- One sheet of a thruster motor's stator core. The finished core is 28 mm long, and 12,000 sheets are needed a year.
- Datum: motor axis.
- Outside: bonded into a 178 mm housing bore. At the top (+Y) a window 48 mm wide, longer than the core, goes through the housing's wall. Inside: a liner tube of 156.4 mm.
- 36 coils, one round each tooth, each of eleven turns of three 0.75 mm wires. They are wound in place over 0.25 mm paper.
- The rotor has 32 poles and turns at 2,500 rpm. Each tooth carries 0.16 mWb, and half of that returns each way round the outside.
- Sensors 4 mm wide stand in some slot mouths.
- Torque on the core: 28 N m at peak. Resin fills all gaps.
- Sheets must line up when stacked.

Sixteen pole pairs at 2,500 rpm make 667 Hz, so the sheet must be thin and low in loss: M270-35A, 0.35 mm thick. Laser cutting needs no die.

Flux sets the iron. A tooth 4.6 mm wide over 28 mm of core carries 0.16 mWb at 1.24 T. The yoke is 2.45 mm deep and carries half of that at 1.17 T. Both stay clear of saturation.

Shoes 9.4 mm wide leave mouths of about 4.3 mm, enough for the wires and the 4 mm sensors. Each slot holds 66 wires, 29 mm² of copper in about 66 mm², so hand winding is practical.

The sheet is 177.9 mm outside and 156.5 mm inside, which leaves thin bond lines. A notch 3 mm wide in the rim aligns the stack, then fills with resin as a key against turning: it lies under the housing's window, and its resin is one piece with the window's.

The part in build123d (millimetres):

```python
"""Lamination."""

from build123d import *

BOND = 0.1
TOP = 90
STATOR_D = 178
CAN_OD = 156.4
SLOTS = 36
SHEET_T = 0.35
SLOT_ANGLE = 360 / SLOTS
TOOTH_TIP_D, YOKE_D, TOOTH_W, SHOE_W, SHOE_T, KEY_W, KEY_DEPTH = CAN_OD + BOND, 173, 4.6, 9.4, 1.5, 3, 0.8
KEY_ANGLE = TOP + SLOT_ANGLE / 2


def stator_outline(outer_d):
    """The notch in the yoke clocks the sheets in the stack, and fills with resin as a key."""
    with BuildSketch() as outline:
        Circle(outer_d / 2)
        Circle(YOKE_D / 2, mode=Mode.SUBTRACT)
        with PolarLocations(TOOTH_TIP_D / 2, SLOTS, SLOT_ANGLE / 2):
            Rectangle((YOKE_D - TOOTH_TIP_D) / 2 + SHOE_T, TOOTH_W, align=(Align.MIN, Align.CENTER))
            Rectangle(2 * SHOE_T, SHOE_W)
        Circle(TOOTH_TIP_D / 2, mode=Mode.SUBTRACT)
        with PolarLocations(STATOR_D / 2, 1, KEY_ANGLE):
            Rectangle(2 * KEY_DEPTH, KEY_W, mode=Mode.SUBTRACT)
    return outline.sketch


with BuildPart() as sheet:
    extrude(stator_outline(STATOR_D - BOND), SHEET_T)

result = sheet.part
```
